Inside the plastic latch that sets a wearable seat's leg length sits a core. It has two jobs: to stiffen the latch where the load shears it, and to house the return spring.

Depths are from the mouth of its seat in the latch.
- Seat: 19 mm deep and blind; 7.92 mm diameter over the innermost 6 mm, then opening at 0.6° toward the mouth.
- The latch is sheared by 893 N between 14.7 and 17.3 mm deep.
- Spring: 5.2 mm outside, 27 mm free, 10.8 mm when solid. It pushes on a surface that stands 5.9 mm off the mouth at rest and touches it when the latch is pressed. Wanted force about 4 N at rest and no more than 9 N pressed, at 0.73 N/mm.
- It must stay in by itself against spring and shocks.
- Damp and mud; 40,000 a year.

The spring sets the bore. A force of 9 N at 0.73 N/mm allows 12 mm of compression, so the pressed spring needs 15 mm. The bore is that deep and 5.7 mm wide, which leaves the coils free. At rest the spring is 20.9 mm long and pushes with 4.4 N.

That leaves 4 mm of solid steel at the closed end, from 15 to 19 mm deep, where nearly all of the shear gap lies. The solid section has 50 mm², so 893 N is only 18 MPa and plain C10C will do.

A cup with one closed end is the natural shape for backward extrusion in a header. Outside, the pin is 8 mm over its first 6 mm, knurled to bite in the tighter seat. Behind that it widens at 0.6° to follow the seat's draft, so the plastic is supported to the mouth. A chamfered nose starts it straight. Zinc plating keeps rust off the outside and the mouth, but it hardly reaches the bottom of a blind bore 15 mm deep and 5.7 mm wide, so a dab of water-resistant grease goes in there before the spring.

The part in OpenSCAD (millimetres):

```openscad
// Lock pin.

$fn = 96;

DRAFT = 0.6;
LOCK_PIN_D = 8;
LOCK_PIN_LENGTH = 19;
LOCK_PIN_LAND = 6;
LOCK_PIN_BORE = 5.7;
LOCK_PIN_DEPTH = 15;

// Behind its parallel land it tapers with the draft of its seat.
module lock_pin_profile() {
    r = LOCK_PIN_D / 2;
    bore = LOCK_PIN_BORE / 2;
    nose = -LOCK_PIN_LENGTH;
    rim = r + (LOCK_PIN_LENGTH - LOCK_PIN_LAND) * tan(DRAFT);
    polygon([
        [0, nose], [r - 0.5, nose], [r, nose + 0.8], [r, nose + LOCK_PIN_LAND],
        [rim, 0], [bore + 0.3, 0], [bore, -0.3],
        [bore, -LOCK_PIN_DEPTH], [0, -LOCK_PIN_DEPTH]
    ]);
}

module pin() {
    rotate_extrude() lock_pin_profile();
}

pin();
```
